Two upright side frames of a small tracked robot, 108 mm apart between their inner faces, need a tie low down behind the motors that keeps them square; 1,000 are needed a year. Each frame offers two 3.4 mm holes for M3 screws with lock nuts inside, 19 mm apart on a level line. The motors end 13.5 mm ahead of the front holes, and nothing may hang more than 15 mm below the hole line. Inside each frame an M3 screw end reaches 4.5 mm inward, with a nut 2.4 mm high against the frame; it stands 11 mm below the hole line and 3 mm ahead of the rear hole. Two pairs of 1.4 mm motor leads run backward over the part, 12.4 mm either side of the chassis centre line, and must be tied down to it with 2.5 mm cable ties. At worst the whole 22 N weight stands on one track, 29.5 mm outside its frame's middle, and tries to fold the frame inward. Use is dry and dusty.

The job is a stiff bridge with a screwed face at each end, so I fold a shallow channel from 2 mm 5052-H32: laser cut, then two flanges turned up and their screw holes drilled to size. No tooling is needed.

The web is 33 mm wide and starts 6.5 mm behind the motors. Its underside lies 8 mm below the screw holes. That leaves the hole 4 mm above the end of the bend, so an M3 nut, 3.2 mm to its corners, sits on flat metal. But the hole's edge is only 2.3 mm from the bend, where twice the sheet, 4 mm, is usual, and folding can draw it oval. A web set 1.7 mm lower would give the 4 mm, but it would run into the frame's nut below. So I have the four screw holes cut at 2.5 mm and drilled to 3.4 mm after folding. The model shows them finished, at 3.4 mm, so they must be set to 2.5 mm in the flat pattern before it goes to the laser.

The frame's own nut under each bend clears it by 0.5 mm with a flat up, but by only 0.1 mm with a corner up, so I set it with a flat up.

Two 14 x 16 mm windows save weight. They leave 19 mm of web, the weakest section. If this plate alone took the folding moment, 22 x 29.5 = 650 N mm, the stress would be 650 / (19 x 2² / 6) = 51 MPa, against about 190 MPa yield.

Two 4.3 mm holes, 8.2 mm apart, straddle each pair of leads. A 2.5 mm tie threads down one and up the other. The rear edge has a shallow notch.

The part in FreeCAD (millimetres):

```python
"""Lower cross plate.

x runs backward, with the front screw holes at x = 32; y = 0 is the chassis centre line; z = 0 is the web's underside, 8 below the screw holes.
LOWER_Z and the heights in LOWER_SCREWS count from the floor.
"""

import FreeCAD as App
import Part
from FreeCAD import Vector

T = 2  # sheet
BEND_R = 2
BEND_OUT = BEND_R + T
CORNER = 1.5
M3_HOLE, M4_HOLE = 3.4, 4.3  # ISO 273
FRAME_Y = 56  # outer face of a side frame
INSIDE_Y = FRAME_Y - T
CROSS_FLANGE_L = 8.5
LOWER_X, LOWER_Z, LOWER_NOTCH = (25, 58), 53, (3, 34)
LOWER_HOLE_X, LOWER_HOLE_Y, LOWER_WINDOW = 42, (8.3, 16.5), (33, 14, 16)  # window: y, length, width
LOWER_SCREWS = [(32, 61), (51, 61)]  # near the bend: laser cut at 2.5, drilled to M3_HOLE after folding


def both_sides(points):
    return [(x, s * y) for x, y in points for s in (1, -1)]


def near(a, b):
    return abs(a - b) < 0.01


def trough(span, half_width, bottom, top, radius):
    """A block along x with its two long bottom edges rounded."""
    front, rear = span
    block = Part.makeBox(rear - front, 2 * half_width, top - bottom, Vector(front, -half_width, bottom))
    edges = [e for e in block.Edges
             if near(e.CenterOfMass.z, bottom) and near(e.CenterOfMass.x, (front + rear) / 2)]
    return block.makeFillet(radius, edges)


def channel(span, notch, z, screws):
    """The blank of a cross plate: a web with a notch in its rear edge, and a flange turned up at each frame."""
    (front, rear), (depth, width) = span, notch
    top = BEND_OUT + CROSS_FLANGE_L
    plate = trough(span, INSIDE_Y, 0, top, BEND_OUT).cut(trough(span, INSIDE_Y - T, T, top + 1, BEND_R))

    # upper corners of the flanges
    plate = plate.makeFillet(2 * CORNER, [e for e in plate.Edges if near(e.CenterOfMass.z, top)
                                          and (near(e.CenterOfMass.x, front) or near(e.CenterOfMass.x, rear))])

    # notch, with its four corners rounded
    plate = plate.cut(Part.makeBox(depth + 1, width, T + 2, Vector(rear - depth, -width / 2, -1)))
    plate = plate.makeFillet(0.9, [e for e in plate.Edges if near(e.CenterOfMass.z, T / 2)
                                   and near(abs(e.CenterOfMass.y), width / 2)])

    # each screw hole runs through both flanges
    return plate.cut([Part.makeCylinder(M3_HOLE / 2, 2 * FRAME_Y, Vector(x, -FRAME_Y, h - z), Vector(0, 1, 0))
                      for x, h in screws])


blank = channel(LOWER_X, LOWER_NOTCH, LOWER_Z, LOWER_SCREWS)

cutters = []
window_y, length, width = LOWER_WINDOW
for x, y in both_sides([(LOWER_HOLE_X, window_y)]):
    window = Part.makeBox(length, width, T + 2, Vector(x - length / 2, y - width / 2, -1))
    cutters.append(window.makeFillet(4, [e for e in window.Edges if near(e.CenterOfMass.z, T / 2)
                                         and len(e.Vertexes) == 2
                                         and near(e.Vertexes[0].X, e.Vertexes[1].X)
                                         and near(e.Vertexes[0].Y, e.Vertexes[1].Y)]))
for x, y in both_sides((LOWER_HOLE_X, y) for y in LOWER_HOLE_Y):
    cutters.append(Part.makeCylinder(M4_HOLE / 2, T + 2, Vector(x, y, -1)))

result = blank.cut(cutters)
Part.show(result)
```
